Design the support for an optical encoder readhead on a precision rotary axis, where a shift of one micrometre is already noticeable. Take the axis and the fixed mounting face as datum. The encoder ring is 150 mm across and turns between 12 and 22 mm above the face, on a hub 140 mm across. The readhead measures 16.5 mm radially, 36 mm across and 17 mm high, weighs 18 g, and has two M3 screws 18 mm apart. It must face the ring's rim with a gap of 0.8 mm, set at assembly. The face offers two M6 threads at radius 140 mm, 15° either side of the readhead's centre line, and reaches in only to about radius 131 mm. The axis may lie at any angle. The yearly need is 80.

Stiffness and an adjustable gap matter more than strength, since the readhead weighs only 18 g. The bracket is a flat plate milled from 6061-T6, with no bend that could relax.

Its 9 mm thickness sets the height: the readhead's middle comes to 17.5 mm, against 17 mm for the ring's. The same thickness gives the M3 screws a full thread.

The plate is 40 mm wide under the readhead and spreads to about 90 mm at the two M6 screws, which resists twisting over the 51 mm overhang. Its inner edge is at radius 76 mm, leaving 6 mm to the turning hub.

The screw holes are slots with 2 mm between end centres, along the radius. The readhead can be moved 1 mm each way against a feeler and then clamped. Corners have a 6 mm radius, and the part is anodised.

The part in build123d (millimetres):

```python
"""Readhead bracket. The origin lies in the mounting face's plane under the readhead's middle, 84.05 mm from the axis; x points away from the axis, z away from the face."""

import math
from collections import namedtuple
from functools import cache
from build123d import *

Thread = namedtuple("Thread", "pitch clear counterbore")
METRIC = {3: Thread(0.5, 3.4, 6.5), 4: Thread(0.7, 4.5, 8), 5: Thread(0.8, 5.5, 10), 6: Thread(1, 6.6, 11), 8: Thread(1.25, 9, 15),
          10: Thread(1.5, 11, 18), 12: Thread(1.75, 13.5, 20), 16: Thread(2, 17.5, 26)}


def polar(r, angle):
    return (r * math.cos(math.radians(angle)), r * math.sin(math.radians(angle)))


MOUNT_PCD = 280  # the circle on which the face's M6 threads lie
MOUNT_R, MOUNT_HALF = polar(MOUNT_PCD / 2, 15)
MOUNT_PAIR = [(MOUNT_R, MOUNT_HALF), (MOUNT_R, -MOUNT_HALF)]
RING_D = 150
READ_GAP, READ_SIZE = 0.8, (16.5, 36, 17)
READ_R = RING_D / 2 + READ_GAP + READ_SIZE[0] / 2
READ_SCREWS = [(READ_R, 9), (READ_R, -9)]
BRACKET_T, BRACKET_IN, BRACKET_OUT, BRACKET_SLOT = 9, 76, 145, 2
DOWN = (Align.CENTER, Align.CENTER, Align.MAX)


def face_at(z, below=False):
    """A work plane at that height; holes go into the piece under it, or over it for a face that looks down."""
    return Plane((0, 0, z), (1, 0, 0), (0, 0, -1 if below else 1))


def on(plane, points):
    """Places on a work plane; on a level one, the points keep the piece's own x and y."""
    flip = -1 if plane.z_dir.Z < -0.99 else 1
    return [plane.location * Pos(x, flip * y) for x, y in points]


def holes(plane, points, d, depth):
    with Locations(*on(plane, points)):
        Cylinder(d / 2, depth, align=DOWN, mode=Mode.SUBTRACT)


def outline(points, radius=0):
    with BuildSketch() as sketch:
        with BuildLine():
            Polyline(*points, close=True)
        make_face()
        if radius:
            fillet(sketch.vertices(), radius)
    return sketch.sketch


@cache
def make_readhead_bracket():  # slotted, to set the readhead's gap
    half, wing = READ_SIZE[1] / 2 + 2, MOUNT_HALF + 9
    shape = [(BRACKET_IN, -half), (READ_R + 12, -half), (MOUNT_R - 12, -wing), (BRACKET_OUT, -wing), (BRACKET_OUT, wing), (MOUNT_R - 12, wing), (READ_R + 12, half), (BRACKET_IN, half)]
    with BuildPart() as part:
        with BuildSketch():
            add(outline([(x - READ_R, y) for x, y in shape], 6))
            with Locations(*[(x - READ_R, y) for x, y in MOUNT_PAIR]):
                SlotCenterToCenter(BRACKET_SLOT, METRIC[6].clear, mode=Mode.SUBTRACT)
        extrude(amount=BRACKET_T)
        holes(face_at(BRACKET_T), [(0, y) for _, y in READ_SCREWS], 3, BRACKET_T)
    return part.part


result = make_readhead_bracket()
```
